- Ties the two side plates of a mobile robot's hull together, at three places along the hull. One pattern should serve all three.
- Datum: middle of the top face; x across the hull, z up.
- Side plates: inner faces at x = ±148. Each has two 6.6 mm holes 24 mm apart, level, at z = -10, and two holes for 4 mm dowels on the centreline at z = -4.5 and -15.5.
- At two of the places, 14 mm posts with M6 threads in their feet stand on top at x = ±136. Each carries up to 95 N.
- At two of the places, rubber buffers with M6 studs 10 mm long stand on top at x = ±102, with 25 N each.
- The plates press together with up to 1.3 kN; assume that one bar takes it all.
- Free height below the top face: 40 mm.
- Dry and dusty. 75 a year.

The load is small: 1,300 N on 40 × 20 mm is 1.6 MPa. The joints set the section. A height of 20 mm holds two dowels 11 mm apart, and a width of 40 mm leaves 8 mm from each screw's axis to the edge.

I saw 6061 flat bar 2 mm too long, mill both ends square to 296 mm, then drill, tap and ream it. Only the ends need to be true, as they set the distance between the plates.

Each end has two M6 threads 12 mm deep and two 3.98 mm reamed holes, in which the dowels are a press fit. The dowels fix the bar's position and the screws clamp it. At x = ±136 a 6.6 mm hole goes right through, so that a screw from below pulls the post down. At ±102 the top has blind M6 threads 12 mm deep for the 10 mm studs. Every bar gets all the holes, so any bar fits any of the three places.

The part in CadQuery (millimetres):

```python
"""Cross bar."""

import cadquery as cq

SIDE_X = 158
SIDE_T = 10
INSIDE_X = SIDE_X - SIDE_T
BAR = (40, 20)
BAR_SCREWS = 24
MOUNT_X = 102
POST_X = 136
BAR_PINS = 11
PITCH = 1  # M6
CLEARANCE = 6.6

THREAD = 6
THREAD_DEPTH = 12
TAPPED = (THREAD - PITCH, THREAD, THREAD_DEPTH, THREAD_DEPTH + 4 * PITCH)

bar = cq.Workplane("XY", origin=(0, 0, -BAR[1])).box(2 * INSIDE_X, *BAR, centered=(True, True, False))

# screws and dowels in both ends
for end in (">X", "<X"):
    bar = (
        bar.faces(end)
        .workplane(centerOption="CenterOfBoundBox")
        .rarray(BAR_SCREWS, 1, 2, 1)
        .cboreHole(*TAPPED)
        .faces(end)
        .workplane(centerOption="CenterOfBoundBox")
        .rarray(1, BAR_PINS, 1, 2)
        .hole(3.98, 6)
    )

# posts and buffers
bar = (
    bar.faces(">Z")
    .workplane(origin=(0, 0, 0))
    .rarray(2 * POST_X, 1, 2, 1)
    .hole(CLEARANCE)
    .faces(">Z")
    .workplane(origin=(0, 0, 0))
    .rarray(2 * MOUNT_X, 1, 2, 1)
    .cboreHole(*TAPPED)
)

result = bar
```
